This frame carries one half of a self-balancing board; 60,000 a year. In mm: x outward from the joint along the wheel axis, y across, z up.

At the joint a 30 tube turns in a 34 x 40 bush; its washer and circlip go on at x 50 to 54. The other frame's 6 mm pin, 23 below the axis, enters by 4.5 and must stop the twist at ±15°.

The 16 mm wheel axle lies from x 187 outward, clamped from below by M8 bolts at (194, 211; ±15). The wheel lifts with 540 N at x 251; a foot presses equally at x 155, landing at z 20.

Screws from below: bottom cover (19, ±24), (58, ±43.5), (106, ±76), (171, 80), z −10; top cover (75, ±36), (141, ±73), (199, ±73); heat plate (122, 160; ±73.5), z 7; sensor tray (186, 212; ±69), z −6. Switch domes, 28 across, seat at (198, ±47), z 1.8, under 12 mm stubs.

Wheel and foot form a couple of 540 N x 96 mm = 52 N m, which must reach the bush. With so many seats and bosses at this volume, I choose one A380 die casting, then bore, face, drill and tap it.

It is a tray, open downward, with a barrel at the joint. Two cheeks and two 5 mm keels take the moment from the barrel; a bulkhead and a cross beam hand it to the side walls. These are about 5 mm thick and 28 mm high, of which I count 25 because the upper edge is chamfered: 52,000 / (2 x 5 x 25² / 6) = 50 MPa without the floor's help, against a yield of about 160 MPa.

A hatch behind the barrel lets the washer and circlip in. The pin runs in a curved slot, 6.4 mm wide and 5 mm deep, whose ends stop it at 15°. The axle lies in a half-round seat between four tapped bosses. Each dome has a round tower with a guide hole for its stub.

The model, in CadQuery:

```python
"""Controller frame.

With battery=True the same functions draw the other half's frame, which holds the battery in a cage.
"""

import math
import cadquery as cq

TWIST_STOP = 15  # each way from level
DRAFT = 1  # degrees, where no other is named
WELLS = [(19, 24), (58, 43.5), (106, 76), (171, 80), (224.5, 81)]  # the lamp displaces the fourth at the front
BOSS_Z = -10
DECK_SCREWS = [(x, s * y) for x, y in ((75, 36), (141, 73), (199, 73)) for s in (-1, 1)]
DECK_BOSS_D, DECK_BOSS_SINK = 6.2, 1  # the top cover's bosses stand in sockets of the frame
TRAY = [(30, -26.5, 0), (108, -84.5, 55), (240, -84.5, 0), (240, 84.5, 0), (108, 84.5, 55), (30, 26.5, 0)]
TRAY_X = (44, 218.5)
TRAY_RIM_Z, FLOOR_Z, FRAME_TOP, FRAME_WALL = -6, 17, 20, 3
SIDE_WALL, SIDE_RIM_Z = 5.4, -8.5
DECK_SCREW_Z = FLOOR_Z - 0.5
BARREL_R, BARREL_X, BARREL_END_R, SEAT_R = 20.5, (1, 50), 15.8, 19.2
FLANGE_R, FLANGE_X = 28.5, 8
HATCH = (48.5, 64, 20.3)  # from x, to x, half width: the way in for washer and circlip
CHEEK = [(21, 14), (46, 18.5), (46, 23.5), (21, 19)]
KEEL_T, KEEL_Z = 5, -21
FLOOR_RIBS = (98, 114)  # over the heat plate
BEAM_X, BEAM_T = {True: 93.2, False: 87.5}, 4.5  # the face toward the battery or the heat plate
BUSH_D, BUSH_L = 34, 40  # ISO 3547 wrapped bush 30 x 34 x 40, greased
PIN_D = 6
PIN_R = 23
PIN_DEPTH = 17.5
PIN_PRESS = 0.02
SLOT_W, SLOT_DEPTH = 6.4, 5
CLAMP_BOLTS = [(x, y) for x in (194, 211) for y in (-15, 15)]
CLAMP_X = 202.5
SEAT_POCKETS = [(189, 192), (197.5, 200.5), (206, 209)]  # three bridges beside them carry the bolts' pull over the axle
DOMES = [(198, -47), (198, 47)]
DOME_Z = 2
STUB_D = 12
RETAINER_ARM = 17
RETAINER_TURN = 45
CARRIER_SCREWS = [(x, y) for x in (186, 212) for y in (-69, 69)]
BAY_SCREWS = [(x, y) for x in (122, 160) for y in (-73.5, 73.5)]  # for the cage or the heat plate
CAST_PILOT, BOSS_D = {2.9: 2.6, 3.5: 3.2}, 7  # holes in the casting for tapping screws, by the screw's diameter; diameter of their bosses
AXLE_D = 16
PLATE_Z = 4
PLATE_T = 3


def slope(height, draft=DRAFT):
    return abs(height) * math.tan(math.radians(draft))


def polar(r, degrees):
    return r * math.cos(math.radians(degrees)), r * math.sin(math.radians(degrees))


def rect(x0, x1, y0, y1, r=0):
    return [(x0, y0, r), (x1, y0, r), (x1, y1, r), (x0, y1, r)]


def outline(corners, grow=0.0, z=0.0, on="XY"):
    """A closed wire through corners (x, y, radius), anticlockwise, moved outward by grow."""
    points = [cq.Vector(c[0], c[1], 0) for c in corners]
    runs = []
    for k, (p, corner) in enumerate(zip(points, corners)):
        a, b = (p - points[k - 1]).normalized(), (points[(k + 1) % len(points)] - p).normalized()
        half = math.atan2(a.cross(b).z, a.dot(b)) / 2
        out, side = cq.Vector(a.y + b.y, -a.x - b.x, 0).normalized(), math.copysign(1, half)
        p = p + out * (grow / math.cos(half))
        r = max(corner[2] + side * grow, 0.3) if len(corner) > 2 and corner[2] else 0
        leg = r * math.tan(abs(half))
        runs.append([p - a * leg, p - out * (side * r * (1 / math.cos(half) - 1)), p + b * leg] if r else [p])
    path = cq.Workplane(on).workplane(offset=z).moveTo(runs[0][0].x, runs[0][0].y)
    for k, run in enumerate(runs):
        if k:
            path = path.lineTo(run[0].x, run[0].y)
        if len(run) > 1:
            path = path.threePointArc(run[1], run[2])
    return path.close()


def pad(corners, *levels, on="XY"):
    """An outline carried through levels (height, growth): a boss, rib or pocket with its draft."""
    if len(levels) == 2 and levels[0][1] == levels[1][1]:
        (z0, grow), (z1, _) = levels
        return outline(corners, grow, z0, on).extrude(z1 - z0).val()
    return cq.Solid.makeLoft([outline(corners, grow, z, on).val() for z, grow in levels], True)


def rib(corners, root, tip, draft=DRAFT):
    """The outline at its tip, growing by the draft toward its root."""
    return pad(corners, (root, slope(tip - root, draft)), (tip, 0))


def spun(profile, at=(0, 0)):
    """A profile (r, z, corner radius) turned about an upright axis."""
    return outline(profile, on="XZ").revolve(360, (0, 0, 0), (0, 1, 0)).val().moved(cq.Location((at[0], at[1], 0)))


def post(at, root, tip, d, draft=DRAFT):
    """A round boss or core pin, d across at its tip."""
    return spun([(0, root), (d / 2 + slope(tip - root, draft), root), (d / 2, tip), (0, tip)], at)


def rod(x0, x1, r):
    """A cylinder along x."""
    return cq.Solid.makeCylinder(r, x1 - x0, cq.Vector(x0, 0, 0), cq.Vector(1, 0, 0))


def along_y(corners, y0, y1):
    """A side outline in x and z, carried from y0 to y1."""
    return pad(corners, (-y0, 0), (-y1, 0), on="XZ")


def along_x(corners, x0, x1):
    """A section in y and z, carried from x0 to x1."""
    return pad(corners, (x0, 0), (x1, 0), on="YZ")


def group(solids):
    """Several solids on one stack, to be joined or cut together."""
    return cq.Workplane("XY").newObject(solids)


def wells(front):
    """Each screw well with the height of its floor's top; the outer pair screw into the top cover."""
    return [((x, s * y), 0 if k == 4 else BOSS_Z) for k, (x, y) in enumerate(WELLS) for s in (-1, 1) if (k, s) != (3, front)]


RETAINER_SCREWS = [(x + u, y + v) for x, y in DOMES for u, v in (polar(s * RETAINER_ARM, RETAINER_TURN) for s in (1, -1))]
SLOT_SWEEP = TWIST_STOP - math.degrees((SLOT_W - PIN_D) / 2 / PIN_R)


def both_ways(corners, z0, z1, draft=1.5):
    """An outline at the parting plane, drafted toward both dies; a negative draft makes an opening."""
    way = math.copysign(1, draft)
    return pad(corners, (z0, -way * slope(z0, abs(draft))), (0, 0), (z1, -way * slope(z1, abs(draft))))


def tray(inset=0.0):
    """The frame's tray as a solid, with chamfered upper edges."""
    if inset:
        side = inset * SIDE_WALL / FRAME_WALL
        sides = pad(TRAY, (SIDE_RIM_Z - 1, 0.3 - side), (12 - inset / 2, -0.3 - side), (FRAME_TOP - inset, -6.5 - inset * 0.6))
        ends = rib(rect(TRAY_X[0] + inset + 0.6, TRAY_X[1] - inset - 0.4, -90, 90), SIDE_RIM_Z - 1, FRAME_TOP, 1.5)
    else:
        sides = pad(TRAY, (SIDE_RIM_Z, -0.2), (0, 0), (11, -0.35), (FRAME_TOP, -6.5))
        ends = both_ways(rect(*TRAY_X, -90, 90), SIDE_RIM_Z, FRAME_TOP)
    return sides.intersect(ends)


def hatch():
    return both_ways(rect(HATCH[0] + 0.6, HATCH[1], -HATCH[2], HATCH[2], 2), -24, FRAME_TOP + 1, -1.5)


def bay_top(battery):
    """The height of the bosses that carry the cage or the heat plate."""
    return 0 if battery else PLATE_Z + PLATE_T


def frame_pilots(battery):
    """Place, height of the mouth, depth and diameter of each hole for a tapping screw."""
    holes = [(at, top, 11.5, CAST_PILOT[3.5]) for at, top in wells(1 if battery else -1) if top]
    holes += [(at, TRAY_RIM_Z, 11.5, CAST_PILOT[3.5]) for at in CARRIER_SCREWS]
    holes += [(at, bay_top(battery), 11.5 if battery else 11, CAST_PILOT[3.5]) for at in BAY_SCREWS]
    return holes + [(at, DOME_Z - 0.2, 7.5, CAST_PILOT[2.9]) for at in RETAINER_SCREWS]


def both_sides(corners):
    """An outline and its mirror image across the axles."""
    return [corners, [(x, -y, *more) for x, y, *more in corners[::-1]]]


def frame_casting(battery):
    """The frame before its bores and holes."""
    root, seat_z, beam, keel_y = FLOOR_Z + 1, -5, BEAM_X[battery], HATCH[2] + KEEL_T
    room = (
        cq.Workplane(obj=tray(FRAME_WALL))
        .edges(">Z")
        .fillet(1.5)
        .cut(group([rib(rect(177.3, 179.5, *sorted((s * 14, s * 90))), root, TRAY_RIM_Z + 2, 1.5) for s in (-1, 1)]))
        .cut(group([post(at, root, bay_top(battery), BOSS_D, 1.5) for at in BAY_SCREWS]))
        .cut(group([rib(rect(x - 1.5, x + 1.5, *sorted((y, 1.2 * y))), root, bay_top(battery) + 0.5, 1.5) for x, y in BAY_SCREWS]))
        .cut(group([post(at, root, DECK_SCREW_Z, 7, 3) for at in DECK_SCREWS]))
    )
    part = (
        cq.Workplane(obj=tray())
        .cut(room)
        .cut(pad(rect(210, 222, -78, 78), (SIDE_RIM_Z - 1, 0.5), (TRAY_RIM_Z, 0)))
    )

    # neck: bulkhead, keels, cross beam, barrel with its cheeks, flange and webs
    part = part.union(both_ways(rect(TRAY_X[0], HATCH[0] + 1.5, -keel_y - 0.2, keel_y + 0.2), KEEL_Z, FRAME_TOP))
    keel_side = along_y([(47, KEEL_Z + 0.5), (56, KEEL_Z + 0.5), (76, SIDE_RIM_Z), (beam - 1, SIDE_RIM_Z), (beam - 1, root), (47, root)], -40, 40)
    keels = both_sides(rect(46, beam + 5, HATCH[2] + 0.2, keel_y))
    part = part.union(group([rib(side, root, KEEL_Z).intersect(keel_side) for side in keels]))
    part = part.union(group([rib(rect(beam - BEAM_T, beam, -85, 85), root, SIDE_RIM_Z).intersect(tray(1))]))
    if not battery:
        part = part.union(group([rib(rect(x - 1.5, x + 1.5, -85, 85), root, bay_top(battery) + 1, 1.5).intersect(tray(1)) for x in FLOOR_RIBS]))
    part = part.cut(hatch())
    cheek_side = along_y([(22, -9), (38, -19), (47, -19), (47, 19), (38, 19), (22, 12)], -40, 40)
    flange = [(0, BARREL_X[0]), (FLANGE_R, BARREL_X[0]), (FLANGE_R, FLANGE_X - 0.6, 1), (BARREL_R - 1, FLANGE_X), (0, FLANGE_X)]
    part = (
        part.union(group([both_ways(side, -20, 20).intersect(cheek_side) for side in both_sides(CHEEK)]))
        .union(group([rod(BARREL_X[0], HATCH[0] - 0.5, BARREL_R), rod(*BARREL_X, SEAT_R)]))
        .union(spun(flange).moved(cq.Location((0, 0, 0), (0, 1, 0), 90)))
        .union(both_ways([(6, -27), (22, -28), (47, -38), (47, 38), (22, 28), (6, 27)], -1.5, 1.5, 3))
    )
    if battery:
        part = part.union(pad(rect(5, 22.5, -5.2, 5.2, 2.5), (-PIN_R - 5.2, -2.2), (-PIN_R - 3, 0), (-15, 0.4)))

    # bosses for the bottom cover and the sensor carrier
    for at, top in wells(1 if battery else -1):
        if top:
            part = part.union(spun([(0, top), (BOSS_D / 2, top), (3.8, 0), (3.65, 4), (2.5, 5), (0, 5)], at))
            if at[0] > HATCH[0]:
                part = part.union(group([post(at, root, 0, 7.6, 0.8).intersect(tray(1))]))
    part = part.union(group([post(at, root, TRAY_RIM_Z, BOSS_D) for at in CARRIER_SCREWS]))
    part = part.union(group([rib(rect(x, TRAY_X[1] - 1.5, y - 2.6, y + 2.6), root, TRAY_RIM_Z + 0.5) for x, y in CARRIER_SCREWS if x > CLAMP_X]))

    # axle seat between four bosses
    part = (
        part.union(rib(rect(186, TRAY_X[1] - 1.5, -11, 11, 2), root, seat_z, 1.5))
        .union(group([post(at, root, seat_z, 13.4, 1.5) for at in CLAMP_BOLTS]))
        .union(group([rib(side, root, seat_z) for side in both_sides([(211, 18), (216.5, 18), (216.5, 32), (215.3, 32), (211, 21)])]))
        .cut(group([rib(rect(*span, -6, 6, 1.2), FRAME_TOP + 1, AXLE_D / 2 + 3.5, 3) for span in SEAT_POCKETS]))
        .cut(rod(184, 222, AXLE_D / 2))
        .cut(pad(rect(184, 222, -AXLE_D / 2, AXLE_D / 2), (TRAY_RIM_Z - 1, 0.4), (0, 0)))
        .cut(along_x([(-40, TRAY_RIM_Z - 0.5), (40, TRAY_RIM_Z - 0.5), (24, seat_z), (-24, seat_z)], 214, 222))
    )

    # switch towers, each with the guide for a stub
    towers = [post(at, root, DOME_Z - 0.2, 28.6, 1.5) for at in DOMES] + [post(at, root, DOME_Z - 0.2, 6, 1.5) for at in RETAINER_SCREWS]
    return (
        part.union(group(towers))
        .cut(group([spun([(0, 0), (12, 0), (11.5, FLOOR_Z), (8.9, FLOOR_Z), (8.7, 13), (0, 13)], at) for at in DOMES]))
        .cut(group([post(at, FRAME_TOP + 1, 12, STUB_D + 0.3, 1.5) for at in DOMES]))
        .cut(group([post(at, FRAME_TOP + 1, FRAME_TOP - DECK_BOSS_SINK, DECK_BOSS_D + 0.3, 15) for at in DECK_SCREWS]))
    )


def stop_slot():
    """The curved slot that ends the twist."""
    inner, outer = PIN_R - SLOT_W / 2, PIN_R + SLOT_W / 2
    start, end = -90 - SLOT_SWEEP, -90 + SLOT_SWEEP
    return (
        cq.Workplane("YZ", origin=(BARREL_X[0], 0, 0))
        .moveTo(*polar(inner, start))
        .threePointArc(polar(inner, -90), polar(inner, end))
        .tangentArcPoint(polar(outer, end), relative=False)
        .threePointArc(polar(outer, -90), polar(outer, start))
        .tangentArcPoint(polar(inner, start), relative=False)
        .close()
        .extrude(SLOT_DEPTH)
    )


battery = False

x0, x1 = BARREL_X
bore = [(0, x0), (BUSH_D / 2 + 0.5, x0), (BUSH_D / 2, x0 + 0.5), (BUSH_D / 2, x0 + BUSH_L + 1), (16, x0 + BUSH_L + 1), (BARREL_END_R, x1), (0, x1)]
dowel = [(0, 0), ((PIN_D - PIN_PRESS) / 2, 0), ((PIN_D - PIN_PRESS) / 2, PIN_DEPTH), (2.9, PIN_DEPTH), (2.9, PIN_DEPTH + 0.55), (0, PIN_DEPTH + 1.6)]
part = frame_casting(battery).cut(spun(bore).moved(cq.Location((0, 0, 0), (0, 1, 0), 90)))
if battery:
    part = part.cut(spun(dowel).moved(cq.Location((x0, 0, -PIN_R), (0, 1, 0), 90)))
else:
    part = part.cut(stop_slot())
part = (
    part.cut(group([post(at, TRAY_RIM_Z, FRAME_TOP, 8, 0) for at in CLAMP_BOLTS]))  # M8
    .cut(group([post(at, DECK_SCREW_Z, FRAME_TOP, 3.2, 0) for at in DECK_SCREWS]))
    .cut(group([post(at, z, z + depth, d, 0) for at, z, depth, d in frame_pilots(battery)]))
)

result = part
```
